Close the battery bay under a toy quadcopter: opened by hand, never by a 1 m fall. Datum: aircraft's middle, floor z = 0, y rearward.

The bay's mouth is 27.6 mm wide, y = -20.6 to 44.8, its rim at z = 15.5. Seats for a hinge, 2.1 mm high, lie in both side walls at y = 40.3, z = 17.55, from x = ±13.7 outward; they are round in front and open to the rear. Guides end at y = 39.2 and start again at y = 41.4, to hold a pin fore and aft; they leave x = ±12.75 free between the two sides. In front, a ledge 15 mm wide faces up at z = 19. Its edge is at y = -26.4, and behind that edge a way 14.5 mm wide is free to y = -21.8 and up to z = 31. A notch 25 mm wide, with its roof at z = 17.35, runs forward to y = -28.

The cell weighs 14 g, ends at z = 18.1 and needs 0.5 mm to swell. A soft foam pad on the door, 18 x 10 x 1.2 mm and centred at y = 1.6, steadies it. The cell's connector reaches back to y = 39.5 and has to drop out past the open door. Rear stops catch the open door at 125 degrees. Stay 10 mm off the floor. Use no loose pieces and no side cores in the tool. 60,000 a year.

Hinge, latch and plate have to be one piece, so I mould it in ABS, which bears repeated bending. The plate is 1.8 mm thick at the latch and 2.2 at the hinge, where a push on the open door bends it most. It leaves at least 0.5 mm under the cell.

The hinge is two 1.8 mm stubs on cheeks 1.5 mm thick and 12.5 mm long. Each gives way by 0.9 mm as it snaps in, a strain of 3 x 1.5 x 0.9 / (2 x 12.5²) = 1.3%. Bevels on the stubs' ends do the pushing.

The latch is a hairpin: a stiff leg goes up, and a 0.8 mm spring leg comes down again with a square barb that lies 1 mm on the ledge. Being square, it isn't cammed off by a load on the door. Only a push on the tab, which ends at z = 13.5, frees it. Two finger lips flank the tab.

The parting steps up to the stubs' axis, which avoids side cores there. The core between the latch's legs draws straight down. With a top of 1.1 mm, the stiff leg's front face would lean back by 0.2 mm from foot to top and lock that core in, so the top is 1.5 mm thick. That leaves 1.1 mm between the legs at the bow, and the face now leans forward by 0.2 mm in 9.9 mm, a draft of 1.2 degrees.

CAD program (OpenSCAD, mm):

```openscad
// Battery door. A plate that thickens toward the hinge, where a push on the open door bends it most.

$fn = 96;
eps = 0.01;

DRAFT = 1;
BOX_BOTTOM = 15.5;
LIP_W = 24;  // the door's finger lip
LIP_Y = -27.3;
BAY_W = 27.6;
BAY_FRONT = -20.6;
BAY_R = 2.7;
CELL_Y = 1.6;
CELL_PAD = [18, 10];
CELL_PAD_SEAT = 0.2;
DOOR_T = 1.8;
DOOR_HEEL = 2.2;
DOOR_PLAY = 0.25;
DOOR_NECK = 25;  // width over the cheeks
DOOR_TAIL = 2.7;  // the tail between them covers the hinge, and is bevelled to let the connector out
DOOR_TAIL_T = 0.9;
DOOR_TOP = BOX_BOTTOM + DOOR_T;
DOOR_PARTING = BOX_BOTTOM + DOOR_TAIL_T / 2;
STUB_D = 1.8;
STUB_L = 2.2;
STUB_SEAT = 2.1;
STUB_LEDGE = 1;
CHEEK_T = 1.5;
CHEEK_L = 12.5;
CHEEK_H = 5.8;
CHEEK_RUN = 3.6;
CHEEK_SLIT = 1.6;
KNUCKLE_R = STUB_LEDGE + STUB_SEAT / 2;
HINGE_Y = 40.3;
HINGE_Z = BOX_BOTTOM + KNUCKLE_R;
LATCH_W = 14;
LATCH_T = 0.8;  // thickness of the spring leg
LATCH_ROOT = 1.4;  // the stiff leg's foot
LATCH_BACK = 1.5;  // and top, thicker than the foot, so that the core between the legs draws down
LATCH_TAB = 1;  // thickness of the tab
LATCH_DRAFT = 0.6;
LATCH_Y = -21.9;  // the stiff leg's back
LATCH_Z = 27.2;  // the bow's middle
LATCH_GAP = 1.1;  // the bow's width inside
TAB_Z = 13.5;  // the tab's end
LATCH_PLAY = 0.2;
TAB_WINDOW = LATCH_W + 2;
TAB_RELIEF = 0.8;
LEDGE_Y = -26.4;
LEDGE_Z = 19;
BARB = 1;  // the barb lies 1 on the ledge, and dips by its play as it lets go
BARB_PLAY = 0.3;
BARB_LAND = 0.4;
BARB_RAMP_H = 3.5;
LATCH_LEG_Y = LATCH_Y - LATCH_BACK - LATCH_GAP - 0.1;  // the spring leg's back, at the bow
DOOR_SLOPE = (DOOR_HEEL - DOOR_T) / (HINGE_Y - LATCH_Y);

front = BAY_FRONT + DOOR_PLAY;
root = HINGE_Y - CHEEK_L;
window_y = LATCH_Y - LATCH_ROOT;

function arc(x, y, r, from, to, steps = 48) =
    [for (i = [0:steps]) let (a = from + (to - from) * i / steps) [x + r * cos(a), y + r * sin(a)]];

// A profile in y and z, extruded along x to both sides of the middle.
module across(width) {
    rotate([90, 0, 90])
        linear_extrude(width, center = true)
            children();
}

// A rounded rectangle, centred in x, with its front edge at y = 0.
module rounded(width, length, r) {
    translate([r - width / 2, r])
        offset(r)
            square([width - 2 * r, length - 2 * r]);
}

// The latch from the side: a stiff leg rises from the door, and a spring leg comes down again with the barb and the tab.
module latch_profile() {
    face = LEDGE_Y + LATCH_PLAY;
    seat = LEDGE_Z + BARB_PLAY;
    front = LATCH_LEG_Y - LATCH_T;
    back = LATCH_LEG_Y + LATCH_GAP + LATCH_BACK;
    ramp_y = face + (front - face) * BARB_RAMP_H / (LATCH_Z - seat);
    ramp_z = seat + BARB_RAMP_H;
    polygon(concat(
        arc((front + back) / 2, LATCH_Z, (back - front) / 2, 0, 180),
        [
            [ramp_y, ramp_z], [LEDGE_Y - BARB, seat + BARB_LAND], [LEDGE_Y - BARB, seat], [face, seat],  // barb
            [face + 0.05, TAB_Z], [face + LATCH_TAB, TAB_Z], [face + LATCH_TAB + 0.05, seat], [ramp_y + LATCH_T, ramp_z]  // tab
        ],
        arc(LATCH_LEG_Y + LATCH_GAP / 2, LATCH_Z, LATCH_GAP / 2, 180, 0),
        [[window_y, DOOR_TOP], [window_y, DOOR_TOP - 0.1], [LATCH_Y, DOOR_TOP - 0.1]]
    ));
}

// The latch's width, which falls by the draft above and below the door's parting.
module latch_taper() {
    translate([0, LATCH_Y, 0])
        rotate([90, 0, 0])
            linear_extrude(20, center = true)
                for (end = [[LATCH_W - 0.3, LATCH_Z + 4], [LATCH_W - 0.1, TAB_Z - 1]]) {
                    tip = end[0] / 2;
                    base = tip + abs(end[1] - DOOR_PARTING) * tan(LATCH_DRAFT);
                    polygon([[-tip, end[1]], [tip, end[1]], [base, DOOR_PARTING], [-base, DOOR_PARTING]]);
                }
}

// A place on the door's sloping inner face.
module on_door(x, y) {
    translate([x, y, DOOR_TOP + (y - LATCH_Y) * DOOR_SLOPE])
        rotate([atan(DOOR_SLOPE), 0, 0])
            children();
}

module stub() {
    outer = DOOR_NECK / 2;
    difference() {
        translate([outer - CHEEK_T / 2, HINGE_Y, HINGE_Z])
            rotate([0, 90, 0])
                cylinder(d = STUB_D, h = STUB_L + CHEEK_T / 2);
        translate([outer + STUB_L, HINGE_Y, HINGE_Z - STUB_D / 4])
            rotate([0, atan2(1, 0.8), 0])
                translate([-2 * STUB_D, -2 * STUB_D, 0])
                    cube(4 * STUB_D);
    }
}

// A springy blade with its stub. The bevel on the stub's end rides up the box's wall as the door is pressed in.
module cheek() {
    top = BOX_BOTTOM + CHEEK_H;
    outer = DOOR_NECK / 2;
    inner = outer - CHEEK_T;
    lean = (top + 1 - HINGE_Z) * tan(DRAFT);
    intersection() {
        across(2 * outer + 2)
            union() {
                polygon([
                    [HINGE_Y, HINGE_Z + KNUCKLE_R], [root, top], [root - CHEEK_RUN / 2, top],
                    [root - CHEEK_RUN, HINGE_Z + 1], [root - CHEEK_RUN, BOX_BOTTOM], [HINGE_Y, BOX_BOTTOM]
                ]);
                translate([HINGE_Y, HINGE_Z])
                    circle(KNUCKLE_R);
            }
        translate([0, HINGE_Y + KNUCKLE_R + 1, 0])
            rotate([90, 0, 0])
                linear_extrude(CHEEK_L + CHEEK_RUN + KNUCKLE_R + 2)
                    polygon([
                        [inner, BOX_BOTTOM - 1], [outer, BOX_BOTTOM - 1], [outer, HINGE_Z],
                        [outer - lean, top + 1], [inner + lean, top + 1], [inner, HINGE_Z]  // draft above the axis
                    ]);
    }
    stub();
}

module latch() {
    intersection() {
        across(2 * LATCH_W)
            latch_profile();
        latch_taper();
    }
}

module plan() {
    width = BAY_W - 2 * DOOR_PLAY;
    difference() {
        union() {
            hull() {
                for (side = [-1, 1])
                    translate([side * (width / 2 - BAY_R), front + BAY_R])
                        circle(BAY_R);
                translate([-width / 2, root - 1])
                    square([width, 1]);
            }
            translate([0, LIP_Y])
                rounded(LIP_W, 12, 2);  // finger lip
            translate([0, HINGE_Y + DOOR_TAIL - 2 * CHEEK_L])
                rounded(DOOR_NECK - 2 * (CHEEK_T + CHEEK_SLIT), 2 * CHEEK_L, 0.5);  // covers the hinge
        }
        translate([-TAB_WINDOW / 2, window_y - 8])
            square([TAB_WINDOW, 8]);  // room for the tab
    }
}

module plate() {
    difference() {
        translate([0, 0, BOX_BOTTOM])
            linear_extrude(2 * DOOR_HEEL)
                plan();

        // sloping inner face
        on_door(0, LATCH_Y)
            translate([-50, -100, 0])
                cube([100, 200, 10]);

        // relief under the window's edge
        across(TAB_WINDOW)
            polygon([
                [window_y - eps, BOX_BOTTOM - eps],
                [window_y + TAB_RELIEF + eps, BOX_BOTTOM - eps],
                [window_y - eps, BOX_BOTTOM + TAB_RELIEF + eps]
            ]);

        // bevel of the tail
        translate([0, HINGE_Y + DOOR_TAIL, BOX_BOTTOM + DOOR_TAIL_T])
            rotate([-atan((DOOR_HEEL - DOOR_TAIL_T) / DOOR_TAIL), 0, 0])
                translate([-50, -10, 0])
                    cube([100, 20, 10]);

        // seat of the cell's pad
        on_door(0, CELL_Y)
            cube([CELL_PAD[0] + 0.6, CELL_PAD[1] + 0.6, 2 * CELL_PAD_SEAT], center = true);
    }
}

union() {
    plate();
    for (side = [0, 1])
        mirror([side, 0, 0])
            cheek();
    latch();
}
```
